The thigh tube of our load-carrying leg frame stands in a block above the knee, in a channel that is open toward the wearer. When he stands on one leg, up to 85 N·m bend the tube out of that open side. Design the piece that props it there.

Datum: the tube's middle and the block's flat top. The tube is 50 fore and aft by 30 across, with 2 mm corners, and its end is 23 below the top. Two cross bolts also hold it, but don't count on them. The block offers four M4 threads, 9 deep, at 31 fore and aft and 7 to each side. The adjuster's foot, 30 in diameter, passes with its axis 43 forward and 30 outward. Tube and block vary by some tenths, yet the prop must touch the tube. It works outdoors, loaded once a step. 120 a year.

If tube end and collar carry the moment alone, their lever is 23 mm plus half the collar's height. With a 14 mm collar that is 30 mm, so it must hold 85/0.030 = 2.8 kN. A closed ring does this best. I mill it from 6061-T6 plate.

It is 74 × 38 mm outside. The opening is 50.3 × 30.3 mm and sits 0.15 mm off centre, so the ring touches the tube on the wearer's side and has its play on the other. That touching wall is 4 mm thick, or 3 mm in the shallow flute along it. The tube's stiff side walls bear close to the ring's thick ends, which keeps bending in the thin wall low.

The M4 holes are 4.5 mm wide. The fitter pushes the ring against the tube first and then tightens it, which takes up the tolerances. As the screws have play in their holes, only friction then keeps the ring against the tube. At a coefficient of 0.15, 2.8 kN needs 19 kN of clamping, or 4.7 kN a screw. Class 8.8 gives about 4 kN, and the ring would slip. So the screws must be class 12.9, tightened to 4 N·m on clean, dry faces: about 5.6 kN each, which holds 3.3 kN. Heads are sunk by 5 mm. The corners are rounded to 9 mm, which clears the adjuster's foot by 1 mm.

The model, in FreeCAD:

```python
"""Thigh collar. Props the tube in a one-legged stance: it is pushed against the tube's inner face, and then screwed down."""

import math
import FreeCAD as App
import Part
from FreeCAD import Vector

CLEAR = {3: 3.4, 4: 4.5, 5: 5.5, 6: 6.6, 8: 9}
COUNTERBORE = {3: 6.5, 4: 8, 5: 9.5, 6: 11}
SLIDE_PLAY = 0.15
FLUTE_W = 5.2
THIGH_TUBE = (50, 30)
TUBE_WALL = 2
COLLAR, COLLAR_SCREWS = (74, 38, 14), [(z, x) for z in (-7, 7) for x in (-31, 31)]  # long, wide, high; outward, forward
COLLAR_FLUTE, COLLAR_FLUTE_X = (FLUTE_W, 1), 24
ALONG_Y = Vector(0, 1, 0)


def centred(w, h, r, high, at=(0, 0)):
    """A block along y, w wide in z and h long in x, with its upright edges rounded."""
    block = Part.makeBox(h, high, w, Vector(at[1] - h / 2, 0, at[0] - w / 2))
    upright = [e for e in block.Edges if e.BoundBox.YLength > high / 2]
    return block.makeFillet(r, upright)


def slot(a, b, w, start, deep):
    """A slot along x from a to b, extruded upward from the level start."""
    r = w / 2
    (x0, y), (x1, _) = a, b
    edges = [
        Part.LineSegment(Vector(x0, y - r, start), Vector(x1, y - r, start)).toShape(),
        Part.Arc(Vector(x1, y - r, start), Vector(x1 + r, y, start), Vector(x1, y + r, start)).toShape(),
        Part.LineSegment(Vector(x1, y + r, start), Vector(x0, y + r, start)).toShape(),
        Part.Arc(Vector(x0, y + r, start), Vector(x0 - r, y, start), Vector(x0, y - r, start)).toShape(),
    ]
    return Part.Face(Part.Wire(edges)).extrude(Vector(0, 0, deep))


def holes(spots, d, start, end):
    return [Part.makeCylinder(d / 2, end - start, Vector(x, start, z), ALONG_Y) for z, x in spots]


def counterbored(shape, spots, m, seat, top):
    shape = shape.cut(holes(spots, CLEAR[m], -1, top + 1))
    return shape.cut(holes(spots, COUNTERBORE[m], seat, top + 1))


COLLAR_FLUTES = [[(t * COLLAR_FLUTE_X, COLLAR[2] / 2, s * COLLAR[1] / 2) for t in (-1, 1)] for s in (-1, 1)]

p = centred(COLLAR[1], COLLAR[0], 9, COLLAR[2])
p = p.cut(centred(THIGH_TUBE[1] + 2 * SLIDE_PLAY, THIGH_TUBE[0] + 2 * SLIDE_PLAY, TUBE_WALL, COLLAR[2], (SLIDE_PLAY, 0)))
p = counterbored(p, COLLAR_SCREWS, 4, COLLAR[2] - 5, COLLAR[2])
for (*start, face), (*end, _) in COLLAR_FLUTES:
    level = min(face, face - math.copysign(COLLAR_FLUTE[1], face))
    p = p.cut(slot(start, end, COLLAR_FLUTE[0], level, COLLAR_FLUTE[1]))

result = p.removeSplitter()
Part.show(result)
```
